- Lower bar of a folding two-blade propeller on a spray drone.
- Datum: the motor's top face, rotor axis; y along the bar.
- Motor: round shaft head, 14.94 mm across and 2 mm high, in the middle; M4 threads at y ±12.
- Blades pivot at y ±36 on M5 bolts. Each root is 22 mm wide with a round end and 10 mm thick, between two 0.5 mm washers, and turns on an 8.9 mm bush.
- A ring spring under each root (13.8 mm outside, 2 mm high when pressed) gives light friction.
- A 3 mm plate closes the propeller from above and holds the bolts' heads.
- The blades must fold parallel to each other, on either side, and stop soon after.
- Each blade pulls with about 3.8 kN at 4,700 rpm. Thrust 147 N, torque 5.4 N m.
- 1,600 a year.

This part is a bar with a block on it, milled from 7075. The bar is 92 × 20 × 8 mm with round ends.

If it alone held a blade's 3.8 kN, the section through the pivot, 104 mm² after thread and spring pocket, would see 36 MPa of plain tension. But the blade pulls 9.8 mm above the bar's middle: those 37 N m would bring even the full 20 × 8 mm section beside the block to about 200 MPa, and the pocketed part to more. The bar therefore relies on the upper plate, which holds the bolts' other ends, shares that load and takes bending off the bar.

The central block is 48 mm long and rises 11.3 mm over the bar: the root's 10 mm, two washers, and the 0.3 mm by which the spring stands out of its 1.7 mm pocket. The upper plate can therefore be screwed down hard while the blades stay free to turn.

The block ends 1 mm short of the round roots. A blade folds about 5 degrees past parallel before its flank meets the block's corner, so no separate stop is needed.

Underneath, a 15 mm recess centres the hub on the shaft's head. The M4 screws pass through 4.5 mm holes.

The part in build123d (millimetres):

```python
"""Propeller hub."""

from build123d import *

CLEAR = {3: 3.4, 4: 4.5, 5: 5.5}
EDGE = 0.5  # room over the shaft's head
SHAFT_HEAD_D = 15
SHAFT_HEAD = 2
BLADE_PIVOT = 36
HUB_W = 20
HUB_T = 8
HUB_SCREW = 12
ROOT_W = 22
ROOT_T = 10
WASHER_T = 0.5
WAVE_SPRING = (13.8, 10.4, 2)
WAVE_SEAT_D, WAVE_SEAT = 14.2, 1.7
WAVE_GAP = WAVE_SPRING[2] - WAVE_SEAT
HUB_GAP = WAVE_GAP + ROOT_T + 2 * WASHER_T
HUB_BLOCK = BLADE_PIVOT - ROOT_W / 2 - 1  # half the block between the roots, which stops them
UP = (Align.CENTER, Align.CENTER, Align.MIN)
DOWN = (Align.CENTER, Align.CENTER, Align.MAX)


def hub_outline():
    with BuildSketch() as outline:
        SlotCenterToCenter(2 * BLADE_PIVOT, HUB_W, rotation=90)
    return outline.sketch


with BuildPart() as hub:
    extrude(hub_outline(), amount=HUB_T)
    Box(HUB_W, 2 * HUB_BLOCK, HUB_T + HUB_GAP, align=UP)
    Cylinder(SHAFT_HEAD_D / 2, SHAFT_HEAD + EDGE, align=UP, mode=Mode.SUBTRACT)  # pilot on the shaft's head
    with GridLocations(0, 2 * HUB_SCREW, 1, 2):
        Hole(CLEAR[4] / 2)
    with GridLocations(0, 2 * BLADE_PIVOT, 1, 2):
        Hole(2.5)
    with Locations((0, 0, HUB_T)), GridLocations(0, 2 * BLADE_PIVOT, 1, 2):
        Cylinder(WAVE_SEAT_D / 2, WAVE_SEAT, align=DOWN, mode=Mode.SUBTRACT)

result = hub.part
```
